Under each push button of a control station a carrier for the contacts is pushed over the button's tail, and this part locks the two together; it must go in by hand and come out with a screwdriver when a customer changes the button. From the tail's axis: the tail is 20 mm in diameter with a groove 18 mm in diameter and 2 mm high, and the carrier's collar round it, 23.3 mm in diameter, has two parallel slots, 1.9 mm high, that start 8 mm either side of the axis and are open outward, while the carrier's plate ends 12 mm from the axis on the side of access. Forcing a welded contact open can load the lock with 110 N along the axis, and 200,000 are needed a year.

The slots call for a flat fork that slides in from the side. It is 1.8 mm thick, to run in the 1.9 mm slots and the 2 mm groove.

Its inside is cut to 18.1 mm, round the neck, but the legs close to 16.4 mm near their tips. Each must spring out by 0.8 mm to pass the neck and then holds the fork in. With legs about 3 mm wide and 16 mm long that strains them by 1.5 x 3 x 0.8 / 16² = 1.4%, which acetal takes again and again. Bevelled tips lead them on.

The legs overlap the groove's shoulder by about 19 mm², so 110 N presses with 6 MPa.

A tab reaches 17.3 mm from the axis, 5 mm beyond the plate, with a 6 x 1.8 mm eye for the screwdriver. The whole shape is one flat profile, moulded without slides and gated at the tab's end.

CAD program (OpenSCAD, mm):

```openscad
// Adapter latch. A fork that locks the adapter in the tail's groove and snaps round its neck; a screwdriver in the eye draws it.

$fn = 96;

NECK_D = 18;
NECK_Z = -18.5;
COLLAR_D = 23.3;
LATCH_T = 1.8;
THROAT = 16.4;
LATCH_TIP = -5.7;
LATCH_TAB = 17.3;

x = COLLAR_D / 2;
back = COLLAR_D / 2 + 0.2;
half = [
    [THROAT / 2, back],
    [THROAT / 2, LATCH_TIP + 1.5],
    [THROAT / 2 + 1, LATCH_TIP],
    [x, LATCH_TIP],
    [x, back + 3],
    [5, LATCH_TAB]
];

module fork() {
    offset(r = -1)
        offset(delta = 1)
            polygon(concat(
                half,
                [for (i = [len(half) - 1 : -1 : 0]) [-half[i][0], half[i][1]]]
            ));
}

module slot(length, width) {
    hull()
        for (side = [-1, 1])
            translate([side * (length - width) / 2, 0])
                circle(d = width);
}

module openings() {
    circle(r = NECK_D / 2 + 0.05);
    translate([0, (back + LATCH_TAB) / 2])
        slot(6, 1.8);
}

module latch() {
    translate([0, 0, NECK_Z])
        linear_extrude(height = LATCH_T)
            difference() {
                fork();
                openings();
            }
}

latch();
```
